The foot of a 1.3 m robot arm stands on a pedestal and carries the first joint. Datum: centre of the mounting face, z up, in mm.

- Pedestal: four M8 threads on a 170 circle at 45°, and two 8 mm pins, one round and one diamond, on a 176 circle at 0° and 180°.
- First joint: a spigot of 131.9 diameter reaches down to z 82. It has sixteen M5 radial threads at z 87.9. The joint's housing, 148 across, turns above z 96. A rubber band covers the screws. Above them an O-ring of 1.5 cord, in the spigot's groove from z 92.2 to 94.2, seals against the bore around it.
- Supply connector at the back: thread M25 x 1.5, 12 long, 30 across flats, at z 32. Its cable runs up through the middle.
- A cover, 154 across and 3 thick, closes the underside, with four M3 screws on a 145 circle at 0°, 90°, 180° and 270°.

The joint puts up to 330 N m on it, turning or tipping. Indoors. We need 600 a year.

A wide foot, a narrow neck and a hollow middle suit a casting. At 600 a year a gravity die in A356 pays, and only the interfaces are machined. It is painted black.

The foot is 190 mm across and 14 mm thick, and sweeps up into a neck of about 144 mm. Tipping at 330 N m across two opposite M8 bolts loads the pulled one with 330 / (2 x 0.085) = 1.9 kN. Pockets 16 mm wide give the bolt heads and a key room. The inside widens from 130 to 136 mm toward the bottom, so the core draws downward.

At the top a 132 mm socket, 13 mm deep, takes the spigot, which stops on a 1 mm ledge. Sixteen countersunk M5 holes lie in a seat 1 mm below the skin, under the band. Across that row tipping causes some 6 MPa.

A flat pad at the back gives the round connector a face to seal on, with over 20 mm of metal for its thread. The underside has a recess 3.5 mm deep, so the cover stays 0.5 mm off the pedestal.

The model, in CadQuery:

```python
"""Base."""

import math
import cadquery as cq

SHOULDER_HEIGHT = 180  # mounting face to J2
GAP = 1  # between a housing's mouth and the link that its output carries
LEAD = 0.5  # lead-in chamfer
EDGE = 0.3  # broken edge
PITCH = {2: 0.4, 2.5: 0.45, 3: 0.5, 4: 0.7, 5: 0.8, 6: 1, 8: 1.25}
CLEAR = {2: 2.4, 2.5: 2.9, 3: 3.4, 4: 4.5, 5: 5.5, 6: 6.6, 8: 9}
SUNK_HEAD = 2.24  # ISO 10642 head, in diameters
SINK = 0.3  # a countersunk head lies this far under the face

REBATE = 1  # depth of the band's seat


class BAND:
    back = 0.5  # behind the spigot


LEDGE = 1.5  # an output flange's spigot stops on it
SET_BACK = 0.6  # the screws lie so far behind the middle of a socket, to leave metal at its end
ENTRY = round(LEAD / math.tan(math.radians(30)), 2)  # length of a socket's lead-in


class SEAM_L:
    od = 144
    fit = 132
    depth = 13
    screw = 5
    count = 16


class LARGE:
    mouth = 84


class BASE:
    od = 190
    foot = 14
    height = SHOULDER_HEIGHT - LARGE.mouth - GAP
    neck = 72
    pcd = 170
    bolt = 8
    pocket = 16
    dowel = 8
    dowel_pcd = 176
    dowel_depth = 8
    cover = 154
    cover_t = 3
    cover_pcd = 145
    cover_screw = 3
    cover_tap = 7
    pad = 42
    pad_face = 89.5
    socket_z = 32
    socket = 25


def section(corners):
    """The half section of a round piece, revolved about z."""
    return cq.Workplane("XZ").polyline(corners).close().revolve()


def tap_drill(m):
    return round(m - PITCH[m], 2 if m < 3 else 1)


def base_skin():
    """A foot that sweeps up into the neck, with the connector's pad at the back."""
    r, neck = BASE.od / 2, SEAM_L.od / 2
    top, bottom = (neck + 0.4, BASE.neck), (r - 0.5, BASE.foot)
    # the sweep leaves the neck along (0.04, -1)
    dr, dz = (bottom[0] - top[0]) / 2, (bottom[1] - top[1]) / 2
    bulge = math.tan((math.atan2(dr, -dz) - math.atan(0.04)) / 2)
    middle = (top[0] + dr + dz * bulge, top[1] + dz - dr * bulge)
    skin = (
        cq.Workplane("XZ")
        .moveTo(*top)
        .lineTo(neck, BASE.height - SEAM_L.depth - BAND.back)
        .lineTo(neck - 0.5, BASE.height)
        .lineTo(0, BASE.height)
        .lineTo(0, 0)
        .lineTo(r, 0)
        .lineTo(*bottom)
        .threePointArc(middle, top)
        .close()
        .revolve()
    )
    pad = (
        cq.Workplane("XY", origin=(0, BASE.pad_face + 2.5 - BASE.pad / 2, 0))
        .placeSketch(cq.Sketch().rect(BASE.pad, BASE.pad).vertices().fillet(6))
        .extrude(BASE.socket_z + BASE.pad / 2, taper=2)
    )
    return skin.union(pad)


def base_room():
    """The cored inside."""
    top = SEAM_L.fit / 2 - LEDGE
    return section([(0, 0), (top + 3.5, 0), (top, BASE.height), (0, BASE.height)])


def cut_socket(body, seam, end):
    """The bore with its lead-in, the band's seat and the radial screws' holes; end: height of the socket's end face."""
    r, seat = seam.fit / 2, seam.od / 2 - REBATE
    bore = section([(0, end), (r + LEAD, end), (r, end - ENTRY), (r, end - seam.depth), (0, end - seam.depth)])
    band = (
        cq.Workplane("XY", origin=(0, 0, end - seam.depth - BAND.back))
        .circle((seam.od + 1) / 2)
        .circle(seat)
        .extrude(seam.depth + BAND.back)
    )
    screw_z = end - seam.depth / 2 - SET_BACK
    places = [
        cq.Location((0, 0, 0), (0, 0, 1), (k + 0.5) * 360 / seam.count)
        * cq.Location((seat + EDGE, 0, screw_z), (0, 1, 0), 90)
        for k in range(seam.count)
    ]
    rim = SUNK_HEAD * seam.screw / 2 + SINK + EDGE
    return (
        body.cut(bore)
        .cut(band)
        .copyWorkplane(cq.Workplane("XY"))
        .pushPoints(places)
        .cskHole(CLEAR[seam.screw], 2 * rim, 90, depth=(seam.od - seam.fit) / 2 + EDGE)
    )


def make_base():
    base = cut_socket(base_skin().cut(base_room()), SEAM_L, BASE.height)

    # flat face of the connector's pad
    base = base.cut(
        cq.Workplane("XY")
        .box(2 * BASE.od, BASE.od, 3 * BASE.height, centered=(True, False, True))
        .translate((0, BASE.pad_face, 0))
    )

    # pockets for the four bolts
    base = base.cut(
        cq.Workplane("XY", origin=(0, 0, BASE.foot))
        .polarArray(BASE.pcd / 2 + BASE.pocket / 2, 45, 360, 4)
        .slot2D(2 * BASE.pocket, BASE.pocket)
        .extrude(BASE.height)
    )
    base = base.cut(cq.Workplane("XY").circle(BASE.cover / 2 + 0.5).extrude(BASE.cover_t + 0.5))
    base = base.cut(
        cq.Workplane("XY").polarArray(BASE.pcd / 2, 45, 360, 4).circle(CLEAR[BASE.bolt] / 2).extrude(BASE.foot)
    )
    base = base.cut(
        cq.Workplane("XY").polarArray(BASE.dowel_pcd / 2, 0, 360, 2).circle(BASE.dowel / 2).extrude(BASE.dowel_depth)
    )

    # blind tapped holes for the cover, drilled two pitches deeper
    m = BASE.cover_screw
    for d, depth in ((m, BASE.cover_tap), (tap_drill(m), BASE.cover_tap + 2 * PITCH[m])):
        base = base.cut(
            cq.Workplane("XY", origin=(0, 0, BASE.cover_t + 0.5))
            .polarArray(BASE.cover_pcd / 2, 0, 360, 4)
            .circle(d / 2)
            .extrude(depth)
        )

    return base.cut(
        cq.Workplane("XZ", origin=(0, BASE.pad_face, BASE.socket_z))
        .circle(BASE.socket / 2)
        .extrude(BASE.pad_face - SEAM_L.fit / 2 + 4)
    )


result = make_base()
```
